- Closes one end of a dry housing for motor drives, and brings all their cables out.
- The housing is an aluminium tube, 406.4 mm outside. Its end has a 358 mm bore, 36 mm deep, and twelve M8 threads, 22 mm deep, on a 381 mm circle.
- Cables: thirteen connectors with M16 stems, 30 mm across, and two with M25 × 1.5 stems, 40 mm across. One spare M16 place is wanted, and an M16 vent valve.
- Inside, an equipment shelf hangs on three M6 screws, 95 mm below the tube's axis, at −70, 0 and +70 mm.
- Outside pressure 10.1 MPa in seawater; about 1 bar inside.
- It must come off on deck with hand tools and a hoist.
- Six a year.

Pressure pushes the lid onto the tube, so the twelve M8 screws only hold it on deck. Bending sets the thickness: a 25 mm flange and a 34 mm spigot make 59 mm, which gives 1.24 × 10.1 × (180/59)² = 117 MPa. The connector holes can double this locally, so each lid needs a pressure test.

It is turned from 6061, because the spigot and its two grooves must run true to each other. The spigot is 357.9 mm across. Grooves 4 mm deep squeeze 5 mm O-ring cord by 0.95 mm.

Sixteen ports stand in rows, with at least 15 mm between connector bodies. The vent sits below them. The shelf's threads are blind, so they open no leak path. Two M8 threads in the flange jack the lid off against its seals, and an M10 thread in the rim takes a hoist ring.

The part in FreeCAD (millimetres):

```python
"""Drive lid."""

import math
import FreeCAD as App
import Part
from FreeCAD import Vector

VESSEL_SEAT = 358
LID_D = 404
LID_T = 25
LID_SPIGOT = 34
LID_CIRCLE = 381
LID_SCREWS = 12
PLUG_L = 42
SMALL_PLUG_L = 45
CONNECTORS = {"Small connector": (12, 20, SMALL_PLUG_L), "Connector": (16, 30, PLUG_L), "Power connector": (25, 40, 52)}  # thread, diameter, length
PORTS = [(x, y) for y in (-15, 45, 105) for x in (-105, -35, 35, 105)] + [(-150, 15), (150, 15), (-35, 150), (35, 150), (-70, 75), (0, 75), (70, 75)]
VENT_PORT = (0, -135)
CHASSIS_Y = -60
CHASSIS_SCREWS = (-70, 0, 70)
LIDS = {"power": ("Power lid", len(PORTS)), "control": ("Port lid", 16), "drive": ("Drive lid", 16)}  # with the number of their ports
POWER_PORTS = {"power": (1, 2, 11, 13, 14, 15), "control": (), "drive": (11, 13)}
METRIC = {3: (0.5, 3.4, 5.5, 2.5, 6.5), 4: (0.7, 4.5, 7, 3, 8), 5: (0.8, 5.5, 8.5, 4, 10), 6: (1, 6.6, 10, 5, 11), 8: (1.25, 9, 13, 6, 15), 10: (1.5, 11, 16, 8, 18), 12: (1.75, 13.5, 18, 10, 20), 16: (2, 17.5, 24, 14, 26)}
PITCH = {size: row[0] for size, row in METRIC.items()} | {25: 1.5}  # and the fine thread of the power connectors
SUNK_HEAD = 2.24


def sin(angle):
    return math.sin(math.radians(angle))


def cos(angle):
    return math.cos(math.radians(angle))


def aim(at, out):
    return App.Placement(Vector(*at), App.Rotation(Vector(0, 0, 1), Vector(*out)))


def circle_of(d, count, start=0):
    return [(d / 2 * cos(start + 360 * k / count), d / 2 * sin(start + 360 * k / count)) for k in range(count)]


def on_top(points, z):
    return [aim((x, y, z), (0, 0, 1)) for x, y in points]


def from_below(points, z=0):
    return [aim((x, y, z), (0, 0, -1)) for x, y in points]


def round_rim(angles, r, z):
    return [aim((r * cos(a), r * sin(a), z), (cos(a), sin(a), 0)) for a in angles]


def turn(points):
    """Revolves an outline of (radius, length) points."""
    corners = [Vector(r, 0, z) for r, z in points]
    outline = Part.Face(Part.makePolygon(corners + corners[:1]))
    return outline.revolve(Vector(0, 0, 0), Vector(0, 0, 1), 360)


def bore(body, places, outline):
    tool = turn(outline)
    return body.cut([tool.transformed(place.toMatrix()) for place in places])


def clear(body, places, size, depth, sunk=False):
    """A screw's clearance hole: plain or countersunk."""
    d, head = METRIC[size][1], SUNK_HEAD * size
    mouth = [(head / 2 + 1, 1), (d / 2, (d - head) / 2)] if sunk else [(d / 2, 1)]
    return bore(body, places, [(0, 1), *mouth, (d / 2, -depth - 1), (0, -depth - 1)])


def tap(body, places, size, depth, through=0):
    """A thread of that depth; its core hole runs on for three pitches, or as far as through."""
    pitch = PITCH[size]
    core, end = round(size - pitch + 0.01, 1), through + 1 if through else depth + 3 * pitch
    run_out = [(size / 2, -end)] if through == depth else [(size / 2, -depth), (core / 2, -depth), (core / 2, -end)]
    return bore(body, places, [(0, 1.5), (size / 2, 1.5), *run_out, (0, -end - 0.3 * core * (not through))])


def lid_screws():
    return circle_of(LID_CIRCLE, LID_SCREWS, 180 / LID_SCREWS)


LID_RINGS, LID_GROOVE = (-9, -19), (4, 6.6)  # O-rings of 5 mm cord: depth and width of their grooves


def grooves(r, middles, depth, width):
    """The corners of O-ring grooves in a spigot, in the order of middles."""
    step = math.copysign(width / 2, middles[-1] - middles[0] or 1)
    return [point for z in middles for point in ((r, z - step), (r - depth, z - step), (r - depth, z + step), (r, z + step))]


def lid():
    """The flange stands on z = 0, and the spigot hangs below. As fitted, z points out along the tube's axis and y is up. Two threads jack it off, and one in the rim, at +y, takes a hoist ring."""
    r, outer = VESSEL_SEAT / 2 - 0.05, LID_D / 2
    body = turn([(0, LID_T), (outer - 1, LID_T), (outer, LID_T - 1), (outer, 0), (r, 0), *grooves(r, LID_RINGS, *LID_GROOVE), (r, 1 - LID_SPIGOT), (r - 1, -LID_SPIGOT), (0, -LID_SPIGOT)])
    body = clear(body, on_top(lid_screws(), LID_T), 8, LID_T, sunk=True)
    body = tap(body, on_top(circle_of(LID_CIRCLE, 2), LID_T), 8, LID_T, LID_T)
    return tap(body, round_rim([90], outer, LID_T / 2), 10, 20)


def chassis_screws():
    return [(x, CHASSIS_Y - 35) for x in CHASSIS_SCREWS]


def connector(housing, port):
    return "Power connector" if port in POWER_PORTS[housing] else "Connector"


housing = "drive"

cap = lid()
for k, port in enumerate(PORTS[:LIDS[housing][1]]):
    size = CONNECTORS[connector(housing, k)][0]
    cap = tap(cap, on_top([port], LID_T), size, size + 4, LID_T + LID_SPIGOT)
cap = tap(cap, on_top([VENT_PORT], LID_T), 16, 20, LID_T + LID_SPIGOT)
cap = tap(cap, from_below(chassis_screws(), -LID_SPIGOT), 6, 14)

result = cap
Part.show(result)
```
